This is the floor of a small drawing robot, pushed together by a child without tools: it stands on three 9.8 mm pens, upright at 48 mm from the motor's axis at 90 (rear), 210 and 330 degrees, which must slide by hand yet hold against 1.2 N each. An upper deck, 25.5 mm above this floor, grips the same pens and with it keeps them upright. The motor stands on it over a 0.5 mm pad, with a 20 x 15 mm face (15 mm front to rear) and a 6 mm boss 1.6 mm high, and its 2 mm shaft points down with a 10 mm round weight already fixed on it, 2.3 mm off centre, which has to get through the floor. Three upright 2 mm ribs arrive from outside at 30, 150 and 270 degrees, their own slots made for a 2 mm sheet and ending at radius 45 mm; everything stays within a 135 mm circle, and 50,000 are needed a year.

A flat piece full of openings, at 50,000 a year, suits 2 mm card: one stroke of a steel-rule die cuts it all. A 120 mm disc leaves 7.2 mm of board outside each pen hole.

The pen holes are 9.6 mm, 0.2 mm under the barrel. If the card presses at 0.2 MPa with a friction of 0.3, each grips with π x 9.8 x 2 x 0.2 x 0.3 = 3.7 N, three times the load, so no clamp is needed.

The weight can't pass the boss's 5.8 mm hole. I put an 11 mm hole 14 mm behind the axis, just clear of the motor's face, and join the two with a 3 mm slot. The weight drops through with 0.5 mm all round, and the shaft slides forward to its seat.

The rib slots run 15 mm in from the rim to radius 45 mm. They are 1.8 mm wide to grip, with flared mouths for small hands.

The part in CadQuery (millimetres):

```python
"""Lower deck. Ground tube punches cut the pen holes within 0.05. Each grips all round, with 3 N or more, and the upper deck adds to it; a leg is shaken with 1.2 N."""

import cadquery as cq

BOARD = 2
GRIP = 0.2
LEAD_IN = 0.8  # at the mouth of each slot
FRONT_BOSS_D = 6
SHAFT_D = 2
WEIGHT_D = 10
LOWER_D = 120
LEGS = 3
PEN_R, PEN_ANGLE = 48, 90
RIB_ANGLE = PEN_ANGLE - 180 / LEGS
KEYHOLE_D, KEYHOLE_Y, KEYHOLE_W = WEIGHT_D + 1, 14, SHAFT_D + 1  # the weight goes through behind the motor, and the shaft slides to its seat
LOWER_LAP = 45
PEN_D = 9.8


def lap_slot(depth, under=GRIP):
    """An open slot with a flared mouth at the origin; it runs in along +x."""
    half = (BOARD - under) / 2
    side = [(-1, half + LEAD_IN), (0, half + LEAD_IN), (LEAD_IN, half), (depth, half)]
    return (
        cq.Workplane("XY")
        .polyline(side + [(x, -y) for x, y in reversed(side)])
        .close()
        .extrude(BOARD)
    )


slot = (
    lap_slot(LOWER_D / 2 - LOWER_LAP)
    .rotate((0, 0, 0), (0, 0, 1), 180)
    .translate((LOWER_D / 2, 0, 0))
)
keyhole = (
    cq.Workplane("XY")
    .rect(KEYHOLE_W, KEYHOLE_Y, centered=(True, False))
    .extrude(BOARD)
    .union(cq.Workplane("XY").center(0, KEYHOLE_Y).circle(KEYHOLE_D / 2).extrude(BOARD))
)

deck = (
    cq.Workplane("XY")
    .circle(LOWER_D / 2)
    .circle((FRONT_BOSS_D - GRIP) / 2)
    .extrude(BOARD)
    .cut(keyhole)
    .cut(
        cq.Workplane("XY")
        .polarArray(PEN_R, PEN_ANGLE, 360, LEGS)
        .circle((PEN_D - GRIP) / 2)
        .extrude(BOARD)
    )
)
for i in range(LEGS):
    deck = deck.cut(slot.rotate((0, 0, 0), (0, 0, 1), RIB_ANGLE + i * 360 / LEGS))

result = deck
```
